Between an air valve's body and each of its end caps, three passages cross one flat joint and must be sealed from each other and from outside: the vented room behind the piston, the pilot supply at up to 10 bar, and the pilot exhaust. The cap has a groove 1.5 mm wide and 1.5 mm deep, whose middle line, measured up from the valve's base, follows a 20.5 mm circle at 15.5 mm, a 5.5 mm circle at 28.5 mm, and a slot 4.5 mm high at 33.5 mm with its end centres at ±4.75 mm; the loops touch one another, and the faces close metal to plastic. The seal has to stay in the groove while the cap is turned and offered up, then last at -5 to 50 °C, and 100,000 are needed a year.

Three loops that touch can be sealed by one piece, which shares its cord where they meet and leaves nothing to be laid in separately. It is moulded in NBR, parted away from both sealing faces.

The cord is 0.85 mm wide and 1.9 mm high. It stands 0.4 mm out of the groove, so the closed joint squeezes it by 0.4 / 1.9 = 21%. Rubber needs somewhere to go: the section fills (1.6 × 0.4 + 0.85 × 1.5) / (1.5 × 1.5) = 85% of the groove once the cord is down to its depth, and the rest is room to bulge.

A cord this narrow would fall out of a 1.5 mm groove when the cap is turned. So it stands on a foot 1.6 mm wide and 0.4 mm high, which is 0.1 mm tight in the groove and holds the gasket until the cap is on.

CAD program (FreeCAD, mm):

```python
"""Cap gasket."""

import FreeCAD as App
import Part
from FreeCAD import Vector

GROOVE_W = 1.5
CORD_W = 0.85
CORD_H = 1.9
CORD_FOOT = 0.4
FEED_Z = 28.5
FEED_D = 3.5
VENT_Z = 33.5
VENT_Y = 4.75
AXIS_Z = 15.5
TIGHT = 0.1


def disc(r, z, height):
    return Part.makeCylinder(r, height, Vector(-height, 0, z), Vector(1, 0, 0))


def slot(r, height):
    a = Vector(0, -VENT_Y, VENT_Z - r)
    b = Vector(0, VENT_Y, VENT_Z - r)
    c = Vector(0, VENT_Y, VENT_Z + r)
    d = Vector(0, -VENT_Y, VENT_Z + r)
    wire = Part.Wire([
        Part.LineSegment(a, b).toShape(),
        Part.Arc(b, Vector(0, VENT_Y + r, VENT_Z), c).toShape(),
        Part.LineSegment(c, d).toShape(),
        Part.Arc(d, Vector(0, -VENT_Y - r, VENT_Z), a).toShape(),
    ])
    return Part.Face(wire).extrude(Vector(-height, 0, 0))


def cap_track(width, height):
    """Three loops, round the bore, the pilot supply and the pilot exhaust."""
    feed_r = FEED_D / 2 + 1
    bore_r, vent_r = FEED_Z - AXIS_Z - feed_r, VENT_Z - FEED_Z - feed_r
    outer, inner = [
        [
            disc(bore_r + grow, AXIS_Z, height),
            disc(feed_r + grow, FEED_Z, height),
            slot(vent_r + grow, height),
        ]
        for grow in (width / 2, -width / 2)
    ]
    track = outer[0].multiFuse(outer[1:]).removeSplitter()
    for hole in inner:
        track = track.cut(hole)
    return track


cord = cap_track(CORD_W, CORD_H)
foot = cap_track(GROOVE_W + TIGHT, CORD_FOOT)

result = cord.fuse(foot).removeSplitter()
Part.show(result)
```
